Design the contact that grips one end of a high-voltage fuse link and lets a person pull the link straight up by hand.

Datum: the centre of the contact's underside; x runs outward along the link.

- The link's metal end is 25 mm in diameter, with its axis 29.5 mm up. Its end face is at x = 7.5 mm and has a 1.5 mm corner radius.
- Stop the link endways after about 1 mm of outward travel.
- Two M4 screws at x = ±4.5 mm, with 8 mm heads, are driven from above.
- A terminal strip 23 mm wide and 2.5 mm thick lies on the floor under the screws.
- A separate spring presses the contact inward from both sides, near the height of the link's axis.
- Pull per contact: 10 to 30 N. Current 0.5 A.
- Indoor air, some dust.
- 40,000 a year.

It has to be a spring and a conductor, so it is phosphor bronze strip, 0.6 mm thick, stamped, formed and silver plated. The formed jaws are 18 mm wide, but with the ears laid flat the blank measures 22.7 mm, so the strip must be wider than that.

The jaws follow the link from 42° below its axis to 30° above. Over them the throat closes to 19.8 mm, so each jaw must open 2.6 mm. As a straight leg 35 mm high it then sees 1.5 x 110,000 x 0.6 x 2.6 / 35² = 210 MPa, before any preload. Lips flared at 45° open the mouth to 26.6 mm, so the link finds its own way in.

Below the link the legs draw in to a waist 10.1 mm wide, which still passes the 8 mm screw heads, then spread to a flat floor 23.9 mm wide for the strip.

At the outer edge of each jaw an ear is bent in by 55°. It guides the link endways and stops it after 1 mm. Slots beside the ear free it to bend. The pull has to be tested.

CAD program (build123d, mm):

```python
"""Clip. Jaws for the 25 mm ferrule of a voltage-transformer link; the ears at +x lead it in and stop it lengthwise."""

from math import cos, radians, sin, tan
from build123d import *

M4_HOLE = 4.5
POST_PITCH = 180
CLIP_W, CLIP_T, CLIP_R = 18, 0.6, 1.6
SCREW_PITCH = 9  # two screws keep the clip from turning
AXIS_H = 29.5  # from the clip's underside to the link's axis
LEG_LEAN, WRAP_BELOW, WRAP_ABOVE = 35, 42, 30  # degrees
THROAT_FLAT, LIP_R, LIP_FLARE, LIP_L, LIP_CORNER = 1, 2.5, 45, 3.5, 1
EAR_FLAT, EAR_L, EAR_BEND, EAR_RELIEF = 5.5, 5, 55, 0.8
LINK_L = 195
LINK_D = 25
END_PLAY = 2
EAR_X = (LINK_L + END_PLAY - POST_PITCH) / 2 - CLIP_R  # where the ear's bend begins


def centre_line(folds, t):
    """Half of a bent strip, from the middle of its floor. A fold is (flat, bend angle, inside radius)."""
    with BuildLine(mode=Mode.PRIVATE) as line:
        at, heading = Vector(0, t / 2), 0
        for flat, angle, r in folds:
            edge = PolarLine(at, flat, heading)
            if angle:
                edge = JernArc(edge @ 1, edge % 1, r + t / 2, angle)
            at, heading = edge @ 1, heading + angle
    return line.wire()


def bent_strip(folds, t, width):
    """A strip along x with its floor on z = 0, folded alike on both sides."""
    path = centre_line(folds, t).moved(Plane.YZ.location)
    with BuildPart() as strip:
        with BuildSketch(Plane.XZ):
            Rectangle(width, t, align=(Align.CENTER, Align.MIN))
        sweep(path=path)
        mirror(about=Plane.XZ)
    return strip.part


def clip_folds():
    """Floor and leg have the lengths that centre the jaw on the link."""
    lean = radians(LEG_LEAN)
    root, waist = (90 + LEG_LEAN, CLIP_R), (-LEG_LEAN - WRAP_BELOW, CLIP_R)
    widest = centre_line([(1, *root), (1, *waist), (EAR_FLAT, WRAP_BELOW, LINK_D / 2)], CLIP_T) @ 1
    rise = AXIS_H - widest.Y
    floor = 1 + (LINK_D + CLIP_T) / 2 - widest.X + rise * tan(lean)
    return [(floor, *root), (1 + rise / cos(lean), *waist), (EAR_FLAT, WRAP_BELOW + WRAP_ABOVE, LINK_D / 2),
            (THROAT_FLAT, -WRAP_ABOVE - LIP_FLARE, LIP_R), (LIP_L, 0, 0)]


CLIP_FOLDS = clip_folds()
EAR_FOLDS = [(EAR_RELIEF, EAR_BEND, CLIP_R), (EAR_L, 0, 0)]


def with_screw_holes(blank):
    with BuildPart() as pierced:
        add(blank)
        with GridLocations(SCREW_PITCH, 0, 2, 1):
            Hole(M4_HOLE / 2)
    return pierced.part


jaws, wrap = bent_strip(CLIP_FOLDS, CLIP_T, CLIP_W), radians(WRAP_BELOW)
inward, down = Vector(0, -cos(wrap), sin(wrap)), Vector(0, -sin(wrap), -cos(wrap))
root = Plane(Vector(EAR_X - EAR_RELIEF, 0, AXIS_H) - inward * (LINK_D / 2 + CLIP_T) + down * EAR_FLAT / 2, x_dir=down, z_dir=inward)
ear = split(bent_strip(EAR_FOLDS, CLIP_T, EAR_FLAT - 2 * EAR_RELIEF), Plane.XZ, Keep.BOTTOM)
with BuildPart() as clip:
    add(jaws)
    fillet(clip.edges().filter_by(lambda edge: abs(edge.length - CLIP_T) < 0.01).group_by(Axis.Z)[-1], LIP_CORNER)
    with Locations(root):
        Box(EAR_FLAT, CLIP_W, 3 * CLIP_T, align=(Align.CENTER, Align.MIN, Align.CENTER), mode=Mode.SUBTRACT)
        add(ear)
    split(bisect_by=Plane.XZ, keep=Keep.BOTTOM)
    mirror(about=Plane.XZ)

result = with_screw_holes(clip.part)
```
